This is the tail cover of a driverless cart. Coordinates: x across, y to the rear, z up from the floor below the cart's middle.

- Corner bumpers bed on upright faces of 95 mm radius about (±204, 298), z 34 to 72, and run inward to x = ±189. Two 7.1 mm standoffs per bumper pass through at z 53, 23° either side of the corner's diagonal, and a 3 mm lead on it.
- Charging plate 108 × 50 mm on a flat at y = 385.5, middle at z 75; M4 studs at x ±24, z 61, 75 and 89; M4 screws at x ±46, z 75.
- Light strip 15 mm high, 282 mm wide at the top and 272 at the foot, with 2.5 mm corner radii, flush, middle at z 127.
- Two radars look through the wall at x ±110, z 88: no metal, no holes.
- Side covers end at y = 297.7.
- The top, z 187, closes round a liner of 71.5 mm corner radius.
- 5 to 40 °C; 300 a year, little money for tools.

Radar has to pass the wall and tooling must stay cheap, so the shell is thermoformed in ABS with a 4 mm wall. It begins at y = 298.3, just where the corners start to curve, so every side opens toward the form and the shell draws off.

A skirt at 95 mm radius gives the bumpers their bed and rises to z 130 round the corners, ending in a 45° ledge. Between them it drops to z 40. That leaves a recess, 278 mm wide at the foot and 336 at the top, whose flat wall lies 7.5 mm further in and takes charging plate and light. Above z 140 the wall leans inward to meet the liner.

ABS grows about 1.3 mm over 600 mm in 25 K. The standoffs therefore pass through 12 mm holes, and the M4 studs through 5 mm ones. The light's slot has 0.3 mm of play all round.

The part in build123d (millimetres):

```python
"""Rear shell."""

import functools
import math
from build123d import *

CORNER_X, CORNER_Y = 204, 298
BUMPER_R, SKIRT_R, WALL_R, RIM_R = 102, 95, 87.5, 76
SKIN = 4  # wall of the formed covers
SHELL_Z0, CREASE_Z, SHELL_Z1 = 28, 140, 187
SEAM = 0.3  # half the gap between end and side shells, where the corners begin
SKIRT_EDGE, SKIRT_CORNER, CREASE_BLEND = 5, 12, 16  # radii along the skirt's ledge, where that turns up or down, and along the crease
LOW_SKIRT_Z, FRONT_SKIRT_Z, REAR_SKIRT_Z = 40, 82, 130
FRONT_RECESS, REAR_RECESS = (168, 186), (139, 168)  # half widths at the foot and at the top of the slope
SIDE_RECESS_FRONT, SIDE_RECESS_REAR = (-224, -258), (62, 104)  # y at the foot and at the top of the slope
LIGHT_W, LIGHT_H, LIGHT_TAPER, LIGHT_CORNER, LIGHT_PLAY = 282, 15, 5, 2.5, 0.3
REAR_LIGHT_Z = 127
BUMPER_Z0 = 34
BUMPER_Z1 = 72
BUMPER_Z = (BUMPER_Z0 + BUMPER_Z1) / 2
BUMPER_SCREW_ANGLE = 23
CHARGE_Z = 75
CHARGE_SCREW_X = 46
CONTACT_PITCH = 14
CONTACT_STUD_X = 24
SHELL_HOLE = 5
BUMPER_HOLE = 12
SWITCH_HOLE = 6.5


def outline_body(profile, inset=0.0):
    """A solid whose side, rows of (R, z, radius at that point) from the foot up, runs round the plan; inset moves its side inward."""
    points = [Vector(r, z) for r, z, _ in profile]
    ways = [(b - a).normalized() for a, b in zip(points, points[1:])]
    inward = [Vector(-w.Y, w.X) for w in ways]
    moved = [p + (a + b) * (inset / (1 + a.dot(b))) for p, a, b in zip(points, inward[:1] + inward, inward + inward[-1:])]
    with BuildSketch(mode=Mode.PRIVATE) as side:
        axis = [Vector(0, p.Y) for p in (moved[-1], moved[0]) if p.X > 0]
        Polygon(*moved, *axis, align=None)
        for k, (_, _, radius) in enumerate(profile):
            if radius:
                fillet(side.vertices().sort_by_distance(moved[k])[0], radius - math.copysign(inset, ways[k - 1].cross(ways[k]).Z))
    with BuildPart() as body:
        flank = Plane((CORNER_X, CORNER_Y, 0), x_dir=(1, 0, 0), z_dir=(0, -1, 0)) * side.sketch.face()
        end = Plane((CORNER_X, CORNER_Y, 0), x_dir=(0, 1, 0), z_dir=(1, 0, 0)) * side.sketch.face()
        revolve(flank, Axis((CORNER_X, CORNER_Y, 0), (0, 0, 1)), 90)
        extrude(flank, CORNER_Y, dir=(0, -1, 0))
        extrude(end, CORNER_X, dir=(-1, 0, 0))
        with Locations((0, 0, moved[0].Y)):
            Box(CORNER_X, CORNER_Y, moved[-1].Y - moved[0].Y, align=Align.MIN)
        mirror(about=Plane.YZ)
        mirror(about=Plane.XZ)
    return body.part


def skirt(top, inset, ends=()):
    """The raised skirt up to the height top, with a ledge of 45 degrees; ends are the sloping planes that cut it off."""
    run = 2 * (SKIRT_R - WALL_R)
    with BuildPart() as band:
        add(outline_body([(SKIRT_R, 0, 0), (SKIRT_R, top, 0), (SKIRT_R - run, top + run, 0)], inset))
        for plane in ends:
            split(bisect_by=plane.offset(-inset), keep=Keep.BOTTOM)
    return band.part


def slope(foot, top, face, away):
    """The plane of a skirt's sloping end, from foot to top on the face with that normal; it looks toward away."""
    along = (Vector(top) - Vector(foot)).normalized()
    across = along.cross(Vector(face))
    return Plane(foot, z_dir=across * math.copysign(1, across.dot(Vector(away))) + Vector(face))


def ledge_edges(half, r, ends):
    """The edges of the left skirt's ledge, from the lowest up, that have so many ends on its upright face at r: 1 across the ledge, 2 along it."""
    def on_face(v):
        return math.isclose(math.hypot(max(v.X - CORNER_X, 0), max(abs(v.Y) - CORNER_Y, 0)), r, abs_tol=1e-3)
    return half.edges().filter_by(lambda e: e.center().X > 1 and min(v.Z for v in e.vertices()) > 1 and sum(map(on_face, e.vertices())) == ends).sort_by(Axis.Z)


@functools.cache
def lower_body(inset=0.0):
    """The left half of the lower body: upright wall, leaning rim and skirt. It runs on past the shells' edges."""
    x, y = CORNER_X + SKIRT_R, CORNER_Y + SKIRT_R
    lean = (WALL_R - RIM_R) / (SHELL_Z1 - CREASE_Z)
    with BuildPart() as body:
        add(skirt(LOW_SKIRT_Z, inset))
        for way, top, recess, side in ((-1, FRONT_SKIRT_Z, FRONT_RECESS, SIDE_RECESS_FRONT), (1, REAR_SKIRT_Z, REAR_RECESS, SIDE_RECESS_REAR)):
            add(skirt(top, inset, [slope((recess[0], way * y, LOW_SKIRT_Z), (recess[1], way * y, top), (0, way, 0), (-1, 0, 0)),
                                   slope((x, side[0], LOW_SKIRT_Z), (x, side[1], top), (1, 0, 0), (0, -way, 0))]))
        split(bisect_by=Plane.YZ, keep=Keep.TOP)
        fillet(ledge_edges(body, SKIRT_R - inset, 1)[:4], SKIRT_CORNER + inset)
        fillet(ledge_edges(body, SKIRT_R - inset, 1).filter_by_position(Axis.Z, FRONT_SKIRT_Z, SHELL_Z1), SKIRT_CORNER - inset)
        fillet(ledge_edges(body, SKIRT_R - inset, 2), SKIRT_EDGE - inset)
        add(outline_body([(WALL_R, 0, 0), (WALL_R, CREASE_Z, CREASE_BLEND), (RIM_R - 25 * lean, SHELL_Z1 + 25, 0)], inset))
        split(bisect_by=Plane.YZ, keep=Keep.TOP)
    return body.part


def shell_between(y0, y1):
    """The left half of the formed wall between two cuts across the cart."""
    with BuildPart() as shell:
        add(lower_body())
        add(lower_body(SKIN), mode=Mode.SUBTRACT)
        with Locations((0, y0, SHELL_Z0)):
            Box(CORNER_X + BUMPER_R, y1 - y0, SHELL_Z1 - SHELL_Z0, align=Align.MIN, mode=Mode.INTERSECT)
    return shell.part


def end_face(way, r, z=0):
    """A plane on the front (-1) or the rear (1), looking out, with x across and y up."""
    return Plane((0, way * (CORNER_Y + r), z), x_dir=(-way, 0, 0), z_dir=(0, way, 0))


def light_outline(grow=0.0):
    with BuildSketch(mode=Mode.PRIVATE) as light:
        w, h = LIGHT_W / 2, LIGHT_H / 2
        Polygon((LIGHT_TAPER - w, -h), (w - LIGHT_TAPER, -h), (w, h), (-w, h), align=None)
        fillet(light.vertices(), LIGHT_CORNER)
        if grow:
            offset(amount=grow)
    return light.sketch


def corner(side, way):
    """The centre of a plan corner, with y pointing out through its middle."""
    return Pos(side * CORNER_X, way * CORNER_Y) * Rot(0, 0, math.degrees(math.atan2(-side, way)))


def bumper_screws(way, r):
    """The places of the four bumper screws of one end, at the radius r, looking out."""
    return [corner(side, way) * Rot(0, 0, turn) * Pos(0, r, BUMPER_Z) * Rot(-90, 0, 0) for side in (1, -1) for turn in (-BUMPER_SCREW_ANGLE, BUMPER_SCREW_ANGLE)]


def bumper_leads(way, r):
    return [corner(side, way) * Pos(0, r, BUMPER_Z) * Rot(-90, 0, 0) for side in (1, -1)]


def bumper_holes(way):
    return [(bumper_screws(way, SKIRT_R), BUMPER_HOLE), (bumper_leads(way, SKIRT_R), SWITCH_HOLE)]


CONTACT_STUDS = [(s * CONTACT_STUD_X, k * CONTACT_PITCH) for k in (-1, 0, 1) for s in (-1, 1)]
CHARGE_SCREWS = [(-CHARGE_SCREW_X, 0), (CHARGE_SCREW_X, 0)]

with BuildPart() as shell:
    add(shell_between(CORNER_Y + SEAM, CORNER_Y + BUMPER_R))
    mirror(about=Plane.YZ)
    with BuildSketch(end_face(1, WALL_R)):
        with Locations((0, REAR_LIGHT_Z)):
            add(light_outline(LIGHT_PLAY))
        with Locations(*[(x, CHARGE_Z + z) for x, z in CONTACT_STUDS + CHARGE_SCREWS]):
            Circle(SHELL_HOLE / 2)
    extrude(amount=-2 * SKIN, mode=Mode.SUBTRACT)
    for places, d in bumper_holes(1):
        with Locations(*places):
            Cylinder(d / 2, 3 * SKIN, mode=Mode.SUBTRACT)

result = shell.part
```
